This seen piece of a twisty puzzle stands beyond the cuts x = 15 and y = 15 mm, between z = 0 and 15 mm, all from the puzzle's centre. On its outside lies a tile, with its underside 33.5 mm out along the x-y diagonal and a 14.5 × 4.9 mm plug, 3 mm long, centred at z = 11.25 mm; on its inside it must hook behind a hidden rim that spans from 28.6 mm radius about z out to a ball of 31.9 mm radius about the puzzle's centre, up to z = 7.4 mm, over a web that ends at 3.65 mm, and under pieces across both cuts, whose tracks have 25.1 mm radius about x or y and may be used in to 9.5 mm. The corner piece above needs room for a foot of 24.9 mm radius about z, down to z = 9.6 mm; expect a 110 N squeeze on the tile and 480,000 pieces a year.

The piece is held in two ways and holds a third part, so most of its faces are tracks. It is moulded in ABS: the core forms the groove, a slide the hollow for the tile's plug, and the gate is in the sole.

The groove clears the rim at 32.1 mm radius and z = 7.6 mm, which leaves 1.4 mm of wall under the tile at its thinnest. Behind the rim the foot starts at z = 3.85 mm, so about 3.5 mm of it is hooked. Two tabs reach in to 9.6 mm, 5.5 mm beyond the flanks, with their tops at 24.9 mm radius.

Above the foot a recess of 25.1 mm radius, with its floor at z = 9.4 mm, takes the corner piece. The foot is 5.5 mm high, so a 12 × 3.4 mm slot cores it from below. The plug's hollow keeps 1.2 mm to the groove and to the outer flank.

The model, in CadQuery:

```python
"""Edge."""

import math
import cadquery as cq

WIDTH = 70  # across opposite oblong faces
LAYER = 15
SLOPE = 27
ROUND = 1
PLAY = 0.2  # between layers; drawn open, though the springs close it where the pieces bear
WALL, LAND, LEAD_IN, ROOT = 1.2, 0.6, 0.5, 0.4
DRAFT, POCKET_DRAFT, HOOK_DRAFT = 0.6, 1.5, 3
CAP = 1.5
PLUG = 3
EDGE_ROOM = 14.5
EDGE_DEEP = 6.8
CORING_LONG = 12
CORING_WIDE = 3.4
BALL, HOOK = 32, 28.5  # top and underside of the rim of the hidden middle layer
RIM, WEB = LAYER / 2, LAYER / 4  # half widths of that layer
TRACK, TRACK_FLOOR, TRACK_CONE = 25, 9.5, 3  # ring of feet of an outer layer, widest at their roots
SOLE = 22.5
GAP = PLAY / 2
NECK = LAYER - RIM - PLAY
POCKET = NECK - 2 * WALL
BESIDE = RIM / 2  # from the middle of a tile to the hollow beside the hidden layer
X, Y, Z = cq.Vector(1, 0, 0), cq.Vector(0, 1, 0), cq.Vector(0, 0, 1)
EDGE_FACE = cq.Plane(
    origin=(WIDTH / 2 / math.sqrt(2), WIDTH / 2 / math.sqrt(2), LAYER / 2),
    xDir=Y - X,
    normal=X + Y,
)


def tan(degrees):
    return math.tan(math.radians(degrees))


def oblong(long, wide, radius, x=0, y=0):
    outline = cq.Sketch().rect(long, wide).vertices().fillet(radius).reset()
    return outline.moved(cq.Location(cq.Vector(x, y, 0)))


def turned(*profile, axis=Z):
    """A profile of (radius, height) revolved about an axis."""
    back = X * -1 if axis == Z else Z * -1
    plane = cq.Plane(origin=(0, 0, 0), xDir=back, normal=back.cross(axis))
    return cq.Workplane(plane).polyline(profile).close().revolve(360, (0, 0, 0), (0, 1, 0))


def ball(radius):
    plane = cq.Plane(origin=(0, 0, 0), xDir=(-1, -1, -1), normal=X - Y)
    return cq.Workplane(plane).sphere(radius)


def drum(axis, radius, at, cone, floor):
    """A conical drum about a turning axis, with this radius at that height."""
    side = [(radius + (h - at) * tan(cone), h) for h in (floor, BALL)]
    body = turned((0, floor), *side, (0, BALL), axis=axis)
    if floor:
        body = body.edges("%CIRCLE").fillet(ROOT)
    return body


def hook(axis, grow, floor=0):
    """What lies under the rim of a hidden layer."""
    return drum(axis, HOOK + grow, WEB, HOOK_DRAFT, floor)


def track(axis, grow, floor=0):
    """The ring of feet that an outer layer sinks into the next one."""
    return drum(axis, TRACK + grow, LAYER, TRACK_CONE, floor)


def wedge(bottom, top, taper=DRAFT):
    """The room between two outer cuts, rounded where it meets its neighbours."""
    return (
        cq.Workplane("XY", origin=(LAYER + GAP, LAYER + GAP, bottom))
        .rect(SLOPE, SLOPE, centered=False)
        .extrude(top - bottom, taper=taper)
        .faces("|Z")
        .edges()
        .fillet(ROUND)
    )


def tabs(bottom, top):
    """The foot of an edge: a tab under the centres on each side."""
    tip, root, back = TRACK_FLOOR + GAP, LAYER + 2 * PLAY, TRACK + PLAY
    heel = SOLE * math.sqrt(2) - tip
    return (
        cq.Workplane("XY", origin=(0, 0, bottom))
        .polyline([(heel, tip), (back, tip), (back, root), (root, back), (tip, back), (tip, heel)])
        .close()
        .extrude(top - bottom, taper=DRAFT)
        .intersect(track(X, -GAP))
        .intersect(track(Y, -GAP))
        .faces("|Z")
        .edges()
        .filter(lambda e: min(e.Center().x, e.Center().y) < LAYER)
        .fillet(LEAD_IN)
    )


def coring(wide, mouth, floor):
    """A pocket in the side of an edge's foot."""
    return (
        cq.Workplane(cq.Plane(origin=(0, 0, mouth), xDir=X + Y, normal=Z))
        .center(SOLE + WALL + wide / 2, 0)
        .slot2D(CORING_LONG, wide, 90)
        .extrude(floor - mouth, taper=POCKET_DRAFT)
        .faces(">Z")
        .edges()
        .fillet(ROOT)
    )


def hollow(face, mouth, floor, depth):
    """The room under a cap: a straight seat for its plug, then tapering to the floor."""
    seat = cq.Workplane(face).placeSketch(mouth).extrude(-CAP - PLUG - PLAY)
    room = (
        cq.Workplane(face)
        .workplane(offset=-CAP - PLUG - PLAY)
        .placeSketch(mouth, floor.moved(cq.Location(cq.Vector(0, 0, PLUG + PLAY - depth))))
        .loft()
        .faces("<(1,1,0)")
        .edges()
        .fillet(ROOT)
    )
    return room.union(seat)


EDGE_MOUTH = oblong(EDGE_ROOM, POCKET, WALL, 0, BESIDE)
FLOOR = POCKET - 2 * PLAY

groove = (  # runs on the hidden layer
    ball(BALL + GAP)
    .cut(cq.Workplane("XY", origin=(0, 0, RIM + GAP)).rect(3 * BALL, 3 * BALL).extrude(BALL))
    .cut(hook(Z, -GAP, WEB + GAP))
    .faces(">Z")
    .edges()
    .fillet(ROOT)
)
edge = (
    cq.Workplane(EDGE_FACE)
    .workplane(offset=-CAP)
    .placeSketch(cq.Sketch().trapezoid(SLOPE - 2 * (CAP + LAND), LAYER, 90 - DRAFT))
    .extrude(SOLE + PLAY + CAP - WIDTH / 2)
    .intersect(wedge(GAP, LAYER - GAP))
    .cut(track(Z, GAP, TRACK_FLOOR - GAP))  # takes the corner's foot
    .union(tabs(WEB + GAP, TRACK_FLOOR - GAP))
    .cut(groove)
    .cut(coring(CORING_WIDE, WEB, RIM))
    .cut(hollow(EDGE_FACE, EDGE_MOUTH, oblong(FLOOR, FLOOR, ROUND, 0, BESIDE), EDGE_DEEP))
)

result = edge
```
